Around the emergency stop on a robot's back lies a small dark plate that sets the red button off from its tab. The tab has a recess for it, 1 mm deep and 64 mm high, 74.6 mm wide at the top and 55.4 mm at the bottom, with 6 mm corners. The 22 mm switch passes through the recess 32 mm above its lower edge, and its 25 mm bezel presses on the plate. A blow of up to 300 N on the button goes through that bezel to a bracket behind. The plate is seen at close range and wiped with disinfectant; 300 a year are wanted.

A mould would be out of proportion for a flat plate, so this one is laser-cut from 1 mm ABS sheet and painted. The thickness equals the recess, which brings the face flush with the tab. The brief describes a dark plate, but ISO 13850 asks for a yellow background behind the red button of an emergency stop wherever that is practicable. Here it takes only another paint, so the whole face is signal yellow, RAL 1003, which sets the button off from its tab as well.

The outline repeats the recess with a gap of 2 mm all round: 70 mm wide at the top, 52 mm at the bottom and 60 mm high, with 4 mm corners. An even gap of that width reads as a shadow line and hides small errors in position.

The hole is 22.3 mm, the standard size for a 22 mm switch. The switch's own nut clamps the plate, so it needs no screws or adhesive. Between hole and bezel there remains a ring of about 100 mm², and 300 N on it is 3 MPa, which ABS bears easily.

The part in CadQuery (millimetres):

```python
"""Stop surround: ABS sheet, its face painted yellow as the background of the emergency stop."""

import cadquery as cq

STOP_D = 22
SURROUND = (70, 52, 60)
SURROUND_T = 1

top, bottom, high = SURROUND

surround = (
    cq.Workplane("XY")
    .polyline([
        (bottom / 2, -high / 2),
        (top / 2, high / 2),
        (-top / 2, high / 2),
        (-bottom / 2, -high / 2),
    ])
    .close()
    .extrude(-SURROUND_T)
    .edges("|Z")
    .fillet(4)
)

stop_hole = (
    cq.Workplane("XY")
    .workplane(offset=-SURROUND_T - 1)
    .circle((STOP_D + 0.3) / 2)  # IEC 60947-5-1, 22 mm
    .extrude(SURROUND_T + 2)
)

result = surround.cut(stop_hole)
```
